Carries the magnets of a hub motor's outer rotor. Datum: inner face of its bearing pair; z outward.
- Two 6802 bearings (24 mm outside), z 0 to 10.
- Magnet ring: 139 mm outside, z −14.5 to 3. It runs 0.6 mm clear of the stator.
- Sun gear: bolts to the part at z 9 with three M3 screws on a 38 mm circle. It is centred by the outer bearing, which must stand 1 mm proud.
- Brake disc: 3 mm thick, z 1.2 to 4.2, with a hexagon hole 30 mm across flats. It must float along the axis.
- Room: a drum of 147 mm bore outside; brake and windings up to z 6.5; a shield from z 10.2, which turns with the wheel. The brake's end plate has a 46 mm bore.
- Torque 4.8 N·m at peak; 785 rpm.
- 10,000 a year.

Between the brake and the shield there are 3.7 mm, so the bell is a flat web 2 mm thick, from z 7 to 9, with a shallow rim. Six 28 mm holes lighten it.

The rim is 144 mm across and grips only the last 5 mm of the magnet ring, against a shoulder. That is enough: 4.8 N·m at 69.5 mm radius is 69 N, on about 2,000 mm² of adhesive.

The hub reaches through the brake's end plate. Outside it is a hexagon 29.75 mm across flats, on which the disc floats with 0.25 mm of play. Inside it holds the bearings over 9 of their 10 mm, so that the outer one stands proud for the gear.

Die casting gives the thin web at this volume. The 0.6 mm air gap needs more than a casting's accuracy, so the magnet and bearing seats are turned at one setting, and the hexagon is milled.

The model, in build123d:

```python
"""Rotor bell. Carries the magnet ring on two bearings, of which the outer one stands proud and centres the sun gear. The brake disc floats on its milled hexagon.

Z points outward, as in the brief, but the inner face of the bearing pair, the brief's z 0, lies at Z = 34.5 here.
"""

from collections import namedtuple
from math import cos, radians, sin, tan
from build123d import *

Z = Vector(0, 0, 1)
DRAFT = 1
SEAT_PRESS = 0.024
Bore = namedtuple("Bore", "at along d depth kind", defaults=["drill"])  # kind: drill, ream, tap or cope
ROTOR_BEARING = (15, 24, 5)
ROTOR_Z = 34.5
RING_D = 139
RING_Z = (20, 37.5)
BELL_Z, BELL_T, BELL_RIM_Z, DRIVER_AF, DRIVER_PLAY, DRIVER_L = 41.5, 2, 32.5, 30, 0.25, 6
SUN_PCD = 38
CASTING_STOCK = 0.6


def outline(corners, plane=Plane.XY):
    """A closed outline; a third number rounds that corner, as far as its two edges allow."""
    turning = sum(a[0] * b[1] - a[1] * b[0] for a, b in zip(corners, corners[1:] + corners[:1]))
    corners = corners[::1 if turning > 0 else -1]
    points = [Vector(*c[:2]) for c in corners]
    legs = [(points[k - 1] - p, points[(k + 1) % len(points)] - p) for k, p in enumerate(points)]
    wanted = [c[2] / tan(radians(a.get_angle(b)) / 2) if len(c) > 2 else 0 for c, (a, b) in zip(corners, legs)]
    spans = []
    for k, (p, (a, b), cut) in enumerate(zip(points, legs, wanted)):
        cut *= min(1, 0.98 * a.length / (cut + wanted[k - 1]), 0.98 * b.length / (cut + wanted[(k + 1) % len(points)])) if cut else 0
        spans.append((p + a.normalized() * cut, p + b.normalized() * cut, -a))
    with BuildSketch() as sketch:
        with BuildLine():
            for (start, end, way), following in zip(spans, spans[1:] + spans[:1]):
                if start != end:
                    TangentArc(start, end, tangent=way)
                Line(end, following[0])
        make_face()
    return plane * sketch.sketch


def half_section(corners):
    """(radius, height) corners, to be revolved about Z."""
    return outline(corners, Plane.XZ)


def drill(holes):
    """Takes the holes out of the piece that is being built; a thread is plain, at its major diameter."""
    add([Solid.make_cylinder(h.d / 2, h.depth, Plane(h.at, z_dir=h.along)) for h in holes], mode=Mode.SUBTRACT)


def hexagon(flats, z=0):
    with BuildSketch() as sketch:
        RegularPolygon(flats / 2, 6, major_radius=False)
    return Pos(0, 0, z) * sketch.face()


def polar(r, angle):
    return r * cos(radians(angle)), r * sin(radians(angle))


def seat_r(bearing, press=SEAT_PRESS):
    return (bearing[1] - press) / 2


BELL_GATE = (7, 3.6)


def gate_stub(r, z, wide, deep):
    """What the trim die leaves of the gate on a round rim that stays as cast."""
    with Locations((r + 0.2, 0, z)):
        Box(1.5, wide, deep, align=(Align.MAX, Align.CENTER, Align.MIN))


BELL_TOP, BELL_D = BELL_Z + BELL_T, RING_D + 5
SUN_SCREWS = [polar(SUN_PCD / 2, 30 + 120 * k) for k in range(3)]
stock = 0

ring, seat, rim, shoulder, lean = RING_D / 2 - stock, seat_r(ROTOR_BEARING) - stock, BELL_D / 2, RING_Z[1] - stock, stock * 0.3
with BuildPart() as bell:
    revolve(half_section([(0, BELL_Z), (RING_D / 2 - 1.6, BELL_Z, 0.8), (RING_D / 2 - 1.5, shoulder), (ring - lean, shoulder), (ring, BELL_RIM_Z + 0.4), (ring + 0.4, BELL_RIM_Z),
                          (rim - 0.2, BELL_RIM_Z), (rim, BELL_TOP), (0, BELL_TOP)]), Axis.Z)
    extrude(hexagon(DRIVER_AF + 2 * CASTING_STOCK, BELL_Z), ROTOR_Z - BELL_Z + (0 if stock else DRIVER_L), taper=DRAFT)
    if not stock:
        extrude(hexagon(DRIVER_AF - DRIVER_PLAY, ROTOR_Z), DRIVER_L)
    revolve(half_section([(0, ROTOR_Z), (seat, ROTOR_Z), (seat - lean, BELL_TOP), (0, BELL_TOP)]), Axis.Z, mode=Mode.SUBTRACT)
    gate_stub(rim, BELL_TOP - BELL_GATE[1], *BELL_GATE)
    drill([Bore((*at, BELL_Z), Z, 3.4, BELL_T) for at in SUN_SCREWS] + [Bore((*polar(46, 60 * k), BELL_Z), Z, 28, BELL_T) for k in range(6)])

result = bell.part
```
